- Job: turns a port's twisting motion into the slide of two latch plates in a pod's door.
- Datum: cam axis, with z = 0 at the port face.
- Journal 7 diameter. Cover below at z = 2.5.
- Port pins 3.175 thick, reaching z = 9.14, opposite each other on radius 26.72; at 16° when locked, then +70°.
- Plates at z 11.3 to 14.3. The +y plate has a cross slot 6.3 wide, x −22.4 to 6.1, with its centre at y = 21.8 when locked; the other is turned by 180°. Each needs at least 10 mm of travel inward, and must not be able to drive the cam back.
- Two detent noses at 0° and 180°, radius 2.3, 3.3 N/mm, free tips 30.0 from the axis; they must hold both end positions.
- Up to 1.7 N m against the slot ends. Runs dry.
- 8,000 a year.

Acetal runs dry with little friction, and a moulding gives pins, holes and notches in one piece.

The cranks sit on radius 22 at 82° when locked. That is 8° past dead centre, so a pushed plate only drives the cam against its stop. After 70° the plates have moved 11.5 mm. The worst load is at the open end, where each crank takes 1,700 / (2 x 10.3) = 82 N; a 6 mm pin with a 2.5 bore sees about 6 MPa in bending.

The drive holes taper from 3.5 to 3.3 wide and are 1 mm longer radially, with a flared mouth to catch the port's pins. They set the diameter: 64 leaves 3 mm outside them, and 2.3 at the flare.

The body is 8.4 high and hollow from below, with a 2.5 web and a 3 mm rim. Four rim notches, 1.2 deep, serve the two noses at both ends of travel.

CAD program (build123d, mm):

```python
"""Latch cam, as it lies when locked. Here z = 0 is its underside, 2.7 above the port face."""

from build123d import *

WALL = 2.5
DRAFT = 1
LEAST_DRAFT = 0.6
PIN_SLOT = 1
DRIVE_R, DRIVE_D, DRIVE_SHUT, CAM_TURN = 26.72, 3.4, 16, 70
PLATE_T = 3
CAM_D = 64
CAM_H = 8.4
JOURNAL_D = 7
CRANK_R, CRANK_D, CRANK_SHUT = 22, 6, 82
DETENT_DROP = 1.2
BASE = (Align.CENTER, Align.CENTER, Align.MIN)


def edges_at(part, z):
    return part.edges().filter_by(Plane.XY).filter_by_position(Axis.Z, z - 0.01, z + 0.01)


with BuildPart() as cam:
    with BuildSketch():
        Circle(CAM_D / 2)
        for angle in (0, -CAM_TURN):
            with PolarLocations(CAM_D / 2 - DETENT_DROP + 3, 2, angle):
                Circle(3, mode=Mode.SUBTRACT)
    extrude(amount=CAM_H, taper=LEAST_DRAFT)
    with BuildSketch():
        Circle(CAM_D / 2 - 3)
        Circle(JOURNAL_D / 2 + WALL, mode=Mode.SUBTRACT)
        with PolarLocations(DRIVE_R + 2, 2, DRIVE_SHUT):
            SlotCenterToCenter(4, DRIVE_D + 4, mode=Mode.SUBTRACT)
    extrude(amount=CAM_H - WALL, taper=DRAFT, mode=Mode.SUBTRACT)
    fillet(edges_at(cam, CAM_H - WALL), 0.8)
    with Locations((0, 0, CAM_H)), PolarLocations(CRANK_R, 2, CRANK_SHUT):
        Cylinder(CRANK_D / 2, PLATE_T, align=BASE)
        Hole(1.25)
    Hole(JOURNAL_D / 2 + 0.12)
    with BuildSketch(), PolarLocations(DRIVE_R, 2, DRIVE_SHUT):
        SlotCenterToCenter(PIN_SLOT, DRIVE_D + 0.1)
    extrude(amount=CAM_H, taper=LEAST_DRAFT, mode=Mode.SUBTRACT)
    with BuildSketch(), PolarLocations(DRIVE_R, 2, DRIVE_SHUT):
        SlotCenterToCenter(PIN_SLOT, DRIVE_D + 1.6)  # lead-in
    extrude(amount=2, taper=30, mode=Mode.SUBTRACT)

result = cam.part
```
